It carries a measuring machine's upright ram along a horizontal beam, 130 mm deep and 248 mm high, on air pads. The datum is the carriage's middle, the beam's centre line and its underside.

- Front pads at (across, up) −110, 200; 110, 200; and 0, 48 mm. Top pads at ±110 mm, 7 mm behind the centre line. Each has an M12 × 1 stud and needs 15 mm between beam and wall.
- A plate bolts on 80 mm behind the centre line, with six M6 screws at ±25, ±72 and ±130 mm, 273 mm up. Its sprung pads load the front ones with 325, 325 and 145 N.
- Two ram guides, at heights of 94 and 310 mm, bolt on in front, each with four M5 screws at ±73 and ±17 mm. The ram's axis is 185 mm ahead.
- A 60 mm square mast stands on top, 35 mm ahead. Two M6 tie rods hold it, at (across, ahead) −19, 54 and 19, 16 mm.
- Smaller things are screwed to the front wall, at (across, up): an air manifold in front at ±58, 200 mm (M3), a read head behind at −71 and −51, 123.5 mm (M3), the fine feed in front at 102 and 126, −27 mm (M4, from behind) and the covers' floor in front at −66 and 16, −34 mm (M4). The feed's leaf spring passes through the wall at 60, −32 mm, and air tubes pass through wall and top.
- Light, and true for years. 150 a year.

Pads in front and on top ask for an angle: an upright plate and a deck in one piece, so that no joint can shift between them. Milling it from solid would turn a 54 kg block into about 6 kg. At 150 a year a sand casting in A356 is the better start, aged so that it stays true.

The sprung pads try to open the angle. Their forces act 73 and 225 mm below the deck's middle and make 80 N m. On a plate 300 mm wide and 16 mm thick that is about 6 MPa, so shape and not strength is at stake. The 16 mm also give the studs their thread.

The deck is 22 mm thick at the plate and tapers to 15 mm at its rear end. The seats for locknuts and mast lie 5 mm below its highest edge, and so are 3 to 5 mm deep. Draft of 1.2° runs both ways from the plate's rear face, where the mould parts.

Only seats are milled. Dowel holes are reamed together with guides and back plate.

CAD program (FreeCAD, mm):

```python
"""Carriage."""

import math

import FreeCAD as App
import Part
from FreeCAD import Vector

RIGHT, LEFT, BACK, FRONT = Vector(1, 0, 0), Vector(-1, 0, 0), Vector(0, 1, 0), Vector(0, -1, 0)
UP, DOWN = Vector(0, 0, 1), Vector(0, 0, -1)
KEEPER_X = (-18, 18)
KEEPER_HOLE = 4.5
STUD_D = 12
STUD_PITCH = 1
PAD_ROOM, WALL = 15, 16  # from a guide face to the wall that carries the stud, and that wall
SOCKET_ROOM = 46  # round a sunk locknut and its keepers
STRAP_HOLES = (47, 67)
X_READER_U = -118
DOWELS = {"Column dowel": (8, 24), "Leg dowel": (5, 40), "Carriage dowel": (5, 20)}  # ISO 2338 m6 in H7
CAST_DRAFT = math.tan(math.radians(1.2))
BEAM_W = 130
BEAM_H = 248
RECESS_Z = (96, 151)
LEG_AT = (492, 7)
PLATE_Y = (-BEAM_W / 2 - PAD_ROOM - WALL, -BEAM_W / 2 - PAD_ROOM)
DECK_Z, DECK_SEAT = (BEAM_H + 14, BEAM_H + 36), BEAM_H + PAD_ROOM + WALL
CARRIAGE_HALF, X_PAD_U, X_PAD_Z, X_PAD_Y = 150, 110, (48, 200), LEG_AT[1]
X_PADS = [(-X_PAD_U, X_PAD_Z[1]), (X_PAD_U, X_PAD_Z[1]), (0, X_PAD_Z[0])]
DECK_BOLTS = [(u, BEAM_H + 25) for u in (-130, -72, -25, 25, 72, 130)]
DECK_DOWELS = [(u, BEAM_H + 25) for u in (-110, 110)]
DECK_WAYS = [(u, y) for u in (-52, 52) for y in (-71, X_PAD_Y, 71)]
PLATE_WAY = (-58, -5)
GUIDE_Z, GUIDE_H, GUIDE_EAR, GUIDE_BOLT = (94, 310), 50, 80, (73, 17)
MAST = 60
MAST_R = 5
MAST_Y = -35
MAST_TIES = ((-19, -19), (19, 19))
GEAR_BLOCK_HOLES = (42, 66)
X_FEED_AT = (60, -120, -27)
MANIFOLD_HOLES = (-58, 58)
PLATE_MANIFOLD_Z = 200
PITCH = {2: 0.4, 3: 0.5, 4: 0.7, 5: 0.8, 6: 1, 8: 1.25, 10: 1.5}
CLEARANCE = {3: 3.4, 4: 4.5, 5: 5.5, 6: 6.6, 8: 9, 10: 11}
PILOT = {5: 3.4, 8: 5.5}  # for dowels
LEAD_IN = 0.3


def drilled(d, depth, way, places, through=True):
    return bore("drill", d, depth, way, places, through)


def clearance(size, depth, way, places):
    return drilled(CLEARANCE[size], depth, way, places)


def reamed(d, depth, way, places, through=True):
    return bore("ream", d, depth, way, places, through)


def tapped(size, depth, way, places, through=False, pitch=None):
    return bore("tap", size, depth, way, places, through, pitch or PITCH[size])


def counterbored(d, depth, way, places):
    return bore("flat", d, depth, way, places, False)


def countersunk(d, way, places):
    return bore("sink", d, d / 2, way, places, False)


def drill_depth(kind, depth, through, pitch):
    """How far the drill's full diameter goes: past a blind thread or reamed seat by the run-out of tap or reamer."""
    return depth + (0 if through else {"tap": 2.5 * pitch, "ream": 1}.get(kind, 0))


def drill_size(kind, d, pitch):
    return round(20 * (d - {"tap": pitch, "ream": 0.2}.get(kind, 0))) / 20


def bore(kind, d, depth, way, places, through, pitch=0):
    """The cutters for equal holes; blind ones end in the drill's point."""
    r, core, end = d / 2, drill_size(kind, d, pitch) / 2, drill_depth(kind, depth, through, pitch)
    if kind == "sink":
        side = [(r + 0.2, -0.2), (0, r)]
    elif through or kind == "flat":
        end += 0.5 * through
        side = [(r, -0.5), (r, end), (0, end)]
    else:
        wide = depth if kind == "tap" else end
        side = [(r, -0.5), (r, wide), (core, wide), (core, end), (0, end + 0.6 * core)]
    if kind == "ream":
        side[:1] = [(r + LEAD_IN + 0.1, -0.1), (r, LEAD_IN)]
    profile = Part.Face(sketch("Y", 0, [(0, side[0][1]), *side]))
    cutter = profile.revolve(Vector(0, 0, 0), Vector(0, 0, 1), 360)
    turn = App.Rotation(UP, way)
    return [cutter.transformed(App.Placement(Vector(*at), turn).toMatrix()) for at in places]


def outline(corners, place):
    """A wire through corners (u, v), or (u, v, radius) where one is rounded; place puts its points in space."""
    corners = [c for c, before in zip(corners, corners[-1:] + corners[:-1]) if math.dist(c[:2], before[:2]) > 1e-6]
    points, turns = [Vector(c[0], c[1], 0) for c in corners], []
    for k, (corner, p) in enumerate(zip(corners, points)):
        radius = corner[2] if len(corner) > 2 else 0
        if radius:
            back, on = (points[k - 1] - p).normalize(), (points[(k + 1) % len(points)] - p).normalize()
            half = back.getAngle(on) / 2
            leg = radius / math.tan(half)
            middle = (back + on).normalize() * (radius / math.sin(half) - radius)
            turns.append((p + back * leg, p + middle, p + on * leg))
        else:
            turns.append((p,))
    edges = []
    for turn, following in zip(turns, turns[1:] + turns[:1]):
        if len(turn) == 3:
            edges.append(Part.Arc(*[place(p) for p in turn]).toShape())
        if (following[0] - turn[-1]).Length > 1e-6:
            edges.append(Part.LineSegment(place(turn[-1]), place(following[0])).toShape())
    return Part.Wire(edges)


def rect(u, v, radius=0):
    return [(u[0], v[0], radius), (u[1], v[0], radius), (u[1], v[1], radius), (u[0], v[1], radius)]


def span(length, middle=0):
    return middle - length / 2, middle + length / 2


def both_sides(right):
    """An outline from its right half, which runs upward."""
    return [*right, *((-c[0], *c[1:]) for c in reversed(right))]


def inset(corners, by):
    """Corners moved to the left of their direction, with the radii following."""
    points, moved = [Vector(c[0], c[1], 0) for c in corners], []
    for k, (corner, p) in enumerate(zip(corners, points)):
        into, out = (p - points[k - 1]).normalize(), (points[(k + 1) % len(points)] - p).normalize()
        q = p + Vector(0, 0, 1).cross(into + out) * (by / (1 + into.dot(out)))
        radius = corner[2] - by * math.copysign(1, into.cross(out).z) if len(corner) > 2 and corner[2] else 0
        moved.append((q.x, q.y, radius))
    return moved


def sketch(axis, at, corners):
    """An outline on the plane square to an axis: (y, z) for X, (x, z) for Y, (x, y) for Z."""
    place = {
        "X": lambda p: Vector(at, p.x, p.y),
        "Y": lambda p: Vector(p.x, at, p.y),
        "Z": lambda p: Vector(p.x, p.y, at),
    }[axis]
    return outline(corners, place)


def prism(axis, between, corners):
    way = {"X": RIGHT, "Y": BACK, "Z": UP}[axis]
    return Part.Face(sketch(axis, between[0], corners)).extrude(way * (between[1] - between[0]))


def block(x, y, z):
    return Part.makeBox(x[1] - x[0], y[1] - y[0], z[1] - z[0], Vector(x[0], y[0], z[0]))


def pad_holes(nut_at, inward, along, depth=WALL):
    """The fine thread for a pad's stud, and the holes in which its keepers hang."""
    keepers = [tuple(Vector(*nut_at) + along * x) for x in KEEPER_X]
    return tapped(STUD_D, depth, inward, [nut_at], True, STUD_PITCH) + drilled(KEEPER_HOLE, depth, inward, keepers)


def dowelled(dowel, depth, way, places, through=True):
    return reamed(DOWELS[dowel][0], depth, way, places, through)


def piloted(dowel, depth, way, places):
    """Pilot holes for dowels that are reamed from the far side, each with the lead-in for pressing its pin."""
    d = DOWELS[dowel][0]
    return drilled(PILOT[d], depth, way, places) + countersunk(d + 2 * LEAD_IN, way, places)


BEAM_HALF = BEAM_W / 2
PLATE_FOOT, PLATE_TOP, DECK_END = -45, GUIDE_Z[1] + GUIDE_H / 2, BEAM_HALF + PAD_ROOM
PLATE_OUTLINE = [
    (-GUIDE_EAR, PLATE_FOOT, 6), (30, PLATE_FOOT, 6), (30, -10, 8), (84, -10, 8), (84, PLATE_FOOT, 6), (CARRIAGE_HALF, PLATE_FOOT, 8), (CARRIAGE_HALF, DECK_Z[1]),
    (GUIDE_EAR, DECK_Z[1]), (GUIDE_EAR, PLATE_TOP + 2, 4), (-GUIDE_EAR, PLATE_TOP + 2, 4), (-GUIDE_EAR, DECK_Z[1]),
    (-CARRIAGE_HALF, DECK_Z[1]), (-CARRIAGE_HALF, 165, 8), (-GUIDE_EAR, 165, 8),
]
PLATE_WINDOW = rect((92, 132), (10, 155), 14)
GUIDE_BOLTS = [(i * GUIDE_BOLT[0], j * GUIDE_BOLT[1]) for i in (-1, 1) for j in (-1, 1)]
GUIDE_DOWELS = (-GUIDE_BOLT[0], GUIDE_BOLT[0])
FLOOR_SCREWS = [(u, -34) for u in (-66, 16)]
X_FEED_SCREWS = [(X_FEED_AT[0] + y, X_FEED_AT[2]) for y in GEAR_BLOCK_HOLES]
X_READER_Z = sum(RECESS_Z) / 2
X_PAD_WAYS = (RIGHT, LEFT, RIGHT)
MAST_SEAT = rect(span(MAST + 0.4), span(MAST + 0.4, MAST_Y), MAST_R + 0.2)
DECK_T = DECK_Z[1] - DECK_Z[0]
CARRIAGE_HOLES = (
    sum((pad_holes((u, PLATE_Y[0], z), BACK, way) for (u, z), way in zip(X_PADS, X_PAD_WAYS)), [])
    + tapped(5, WALL, BACK, [(u, PLATE_Y[0], level + z) for level in GUIDE_Z for u, z in GUIDE_BOLTS], True)
    + piloted("Carriage dowel", WALL, BACK, [(u, PLATE_Y[0], level) for level in GUIDE_Z for u in GUIDE_DOWELS])
    + tapped(4, WALL, BACK, [(u, PLATE_Y[0], z) for u, z in FLOOR_SCREWS], True) + drilled(8, WALL, BACK, [(PLATE_WAY[0], PLATE_Y[0], PLATE_WAY[1])])
    + clearance(4, WALL, BACK, [(u, PLATE_Y[0], z) for u, z in X_FEED_SCREWS])
    + tapped(3, 8, BACK, [(u, PLATE_Y[0], PLATE_MANIFOLD_Z) for u in MANIFOLD_HOLES])
    + tapped(3, 8, FRONT, [(X_READER_U + s, PLATE_Y[1], X_READER_Z) for s in STRAP_HOLES])
    + sum((pad_holes((u, X_PAD_Y, DECK_Z[1]), DOWN, way, DECK_T) for (u, _), way in zip(X_PADS[:2], X_PAD_WAYS)), [])
    + counterbored(SOCKET_ROOM, DECK_Z[1] - DECK_SEAT, DOWN, [(u, X_PAD_Y, DECK_Z[1]) for u, _ in X_PADS[:2]])
    + drilled(12, DECK_T, DOWN, [(u, y, DECK_Z[1]) for u, y in DECK_WAYS])
    + tapped(6, DECK_SEAT - DECK_Z[0], DOWN, [(u, MAST_Y + y, DECK_SEAT) for u, y in MAST_TIES], True)
    + tapped(6, 16, FRONT, [(u, DECK_END, z) for u, z in DECK_BOLTS])
)
CARRIAGE_PAIRED = (
    dowelled("Carriage dowel", WALL, FRONT, [(u, PLATE_Y[1], level) for level in GUIDE_Z for u in GUIDE_DOWELS])
    + dowelled("Carriage dowel", DOWELS["Carriage dowel"][1] / 2, FRONT, [(u, DECK_END, z) for u, z in DECK_DOWELS], False)
)


def carriage_casting():
    """An angle: the plate in front of the beam and the deck above it, drafted both ways from the plate's rear face."""
    front, end = PLATE_Y[0], DECK_END
    plate, deck = (PLATE_Y[1] - front) * CAST_DRAFT, (end - PLATE_Y[1]) * CAST_DRAFT
    casting = prism("Z", DECK_Z, both_sides([(CARRIAGE_HALF, PLATE_Y[1]), (CARRIAGE_HALF - deck, end)]))
    casting = casting.common(prism("X", span(2 * CARRIAGE_HALF), [(PLATE_Y[1], DECK_Z[0]), (end, DECK_Z[0] + deck), (end, DECK_Z[1] - deck), (PLATE_Y[1], DECK_Z[1])]))
    casting = casting.fuse(Part.makeLoft([sketch("Y", PLATE_Y[1], PLATE_OUTLINE), sketch("Y", front, inset(PLATE_OUTLINE, plate))], True, True)).removeSplitter()
    casting = casting.cut(Part.makeLoft([sketch("Y", PLATE_Y[1], PLATE_WINDOW), sketch("Y", front, inset(PLATE_WINDOW, -plate))], True, True))
    for z, side, half in ((DECK_Z[0], -1, CARRIAGE_HALF - 1), (DECK_Z[1], 1, GUIDE_EAR - 1)):  # fillets at the deck's root
        y, slope = PLATE_Y[1], side * 8 * CAST_DRAFT
        root = prism("X", span(2 * half), [(y - 1, z - side), (y + 8, z - side), (y + 8, z - slope), (y, z, 4), (y, z + 8 * side), (y - 1, z + 8 * side)])
        casting = casting.fuse(root).removeSplitter()
    return casting


part = carriage_casting()
part = part.cut(block(span(2 * CARRIAGE_HALF), PLATE_Y, (PLATE_TOP, PLATE_TOP + 5)))
part = part.cut(prism("Z", (DECK_SEAT, DECK_Z[1]), MAST_SEAT))
part = part.cut(CARRIAGE_HOLES)
part = part.cut(CARRIAGE_PAIRED)

result = part.removeSplitter()
Part.show(result)
```
